Right end wall of a bench-top slide stainer. The cabinet panels fasten to it and it stands on the bench. Positions are y/z in mm, from the hood's front and the bench.
- Panel flanges lie on the inner face, with 4.5 mm holes: base 55/35, 270/35, 390/35; deck 58/152, 215/152; back wall 311/215, 311/335, 311/440; top cover 160/464, 330/464, 390/464; beam 331/60, 331/100, 331/138.
- The back wall's flange covers y 298 to 318.
- No panel screw may show outside.
- Inside, a gas strut pushes 80 N at 290/450; an earth lead lands at 365/130.
- Outside, two screen lugs have M4 threads at 301.1/273.7, 319.9/266.8, 338.1/375.2 and 356.9/368.3, and a 9 mm cable bore at 347.5/371.7.
- A snap-in switch at 386/80 needs a 22 x 30 mm opening in a 2 mm wall.
- It carries half of 83 kg and may weigh 5.5 kg.
- 200 a year.

Five panels meet on this plate and none of their screws may show outside, so the threads are blind. Sixteen M4 threads, 7.7 mm deep, serve panels, strut and earth lead. Their drillings run to 8.8 mm and leave 1.2 mm of a 10 mm plate. They must be cut with a flat end and finished with a bottoming tap: the point of an ordinary 3.3 mm drill would run 1.0 mm deeper and leave only 0.2 mm.

At that thickness the mass limit picks the material. About 1.78 million mm³ weigh 4.8 kg in aluminium 6061-T6 and 14 kg in steel. A laser cuts the outline and the switch opening; milling adds the rest, and powder coat leaves the threads and the earthing face bare.

The switch snaps into a 2 mm wall, so a 30 x 40 mm pocket is milled 8 mm deep behind its opening. The screen's screws come from inside and are countersunk, because the back wall's flange lies over part of the lower pair. A 9 mm hole passes the cable. The plate stands on two 38 mm feet, and its outer edge is rounded to R2.

The part in FreeCAD (millimetres):

```python
"""Right plate."""

import FreeCAD as App
import Part
from FreeCAD import Vector

WIDTH, DEPTH, HEIGHT, END_T = 1180, 420, 480, 10
INNER = WIDTH / 2 - END_T
FLOOR = 22
EDGE_R = 2
HOOD_BACK = 140
ANCHOR_Y = 290
ANCHOR_Z = 450
POD_Y = 329
POD_Z = 321
POD_OUT = 20
POD_LEAN = 20
POD_H = 138
LUG_H = 30
SLEEVE_BORE = 9
SWITCH_Y = 386
SWITCH_Z = 80
SWITCH_WALL = 2
THREAD_PITCH = {3: 0.5, 4: 0.7, 5: 0.8}
CLEAR = {3: 3.4, 4: 4.5, 5: 5.5}
SUNK_D = 9
X = Vector(1, 0, 0)
SIDES = (-1, 1)


def on_end(*spots):
    """Places on the plate's inner face."""
    return [Vector(INNER, y, z) for y, z in spots]


BASE_FIX = on_end((55, 35), (270, 35), (390, 35))
DECK_FIX = on_end((58, 152), (215, 152))
WALL_FIX = on_end((311, 215), (311, 335), (311, 440))
TOP_FIX = on_end((160, 464), (330, 464), (390, 464))
BEAM_FIX = on_end((331, 60), (331, 100), (331, 138))
ANCHORS = on_end((ANCHOR_Y, ANCHOR_Z))
EARTH_SCREW = Vector(INNER, 365, 130)
LUG_FIX = [Vector(-POD_OUT - END_T, s * 10, LUG_H / 2) for s in SIDES]
POD_HINGE = App.Placement(Vector(WIDTH / 2 + POD_OUT, POD_Y, POD_Z), App.Rotation(X, -POD_LEAN))
LOWER_LUG = POD_HINGE * App.Placement(Vector(0, 0, -POD_H / 2), App.Rotation())
UPPER_LUG = POD_HINGE * App.Placement(Vector(0, 0, POD_H / 2 - LUG_H), App.Rotation())
LUG_SCREWS = [lug.multVec(p) for lug in (LOWER_LUG, UPPER_LUG) for p in LUG_FIX]
LUG_PORT = UPPER_LUG.multVec(Vector(-POD_OUT - END_T, 0, LUG_H / 2))


def drill(part, places, d, depth):
    """Holes from the inner face outward."""
    return part.cut([Part.makeCylinder(d / 2, depth, p, X) for p in places])


def tap(part, places, d, depth, run_out=3):
    """Blind threads, drilled run_out pitches deeper."""
    part = drill(part, places, d, depth)
    return drill(part, places, d - THREAD_PITCH[d], depth + run_out * THREAD_PITCH[d])


def edges_across(shape, x):
    """Edges centred at x."""
    return [e for e in shape.Edges if abs(e.CenterOfMass.x - x) < 0.01]


def switch_block(x, length, width, height, r):
    """A block with rounded corners, centred on the switch."""
    box = Part.makeBox(length, width, height, Vector(x, SWITCH_Y - width / 2, SWITCH_Z - height / 2))
    return box.makeFillet(r, edges_across(box, x + length / 2))


def plate_blank():
    points = [(4, 0), (42, 0), (42, FLOOR), (DEPTH - 38, FLOOR), (DEPTH - 38, 0), (DEPTH, 0), (DEPTH, HEIGHT), (HOOD_BACK - 4, HEIGHT)]
    points = [Vector(INNER, y, z) for y, z in points]
    start, end = points[0], points[-1]
    chord = end - start
    radius = 575
    bulge = radius - (radius**2 - (chord.Length / 2) ** 2) ** 0.5
    middle = (start + end) * 0.5 + X.cross(chord) * (bulge / chord.Length)
    front = Part.Arc(start, middle, end).toShape()
    outline = Part.Wire(Part.makePolygon(points).Edges + [front])
    plate = Part.Face(outline).extrude(X * END_T)

    corners = edges_across(plate, INNER + END_T / 2)
    plate = plate.makeFillet(4, [e for e in corners if abs(e.CenterOfMass.z - FLOOR) > 1])
    corners = edges_across(plate, INNER + END_T / 2)
    return plate.makeFillet(10, [e for e in corners if abs(e.CenterOfMass.z - FLOOR) < 1])


def end_plate():
    plate = plate_blank()
    plate = plate.makeFillet(EDGE_R, edges_across(plate, INNER + END_T))
    plate = plate.cut(switch_block(INNER - 1, END_T + 2, 22, 30, 1))  # 22 x 30 rocker cut-out
    return tap(plate, BASE_FIX + DECK_FIX + WALL_FIX + TOP_FIX + BEAM_FIX + ANCHORS + [EARTH_SCREW], 4, 7.7, 1.6)


plate = end_plate()
plate = drill(plate, LUG_SCREWS, CLEAR[4], END_T + 1)
plate = plate.cut([Part.makeCone(SUNK_D / 2, 0, SUNK_D / 2, p, X) for p in LUG_SCREWS])
plate = drill(plate, [LUG_PORT], SLEEVE_BORE, END_T + 1)
# room for the rocker's catches
plate = plate.cut(switch_block(INNER - SWITCH_WALL, END_T, 30, 40, 4.5))

result = plate
Part.show(result)
```
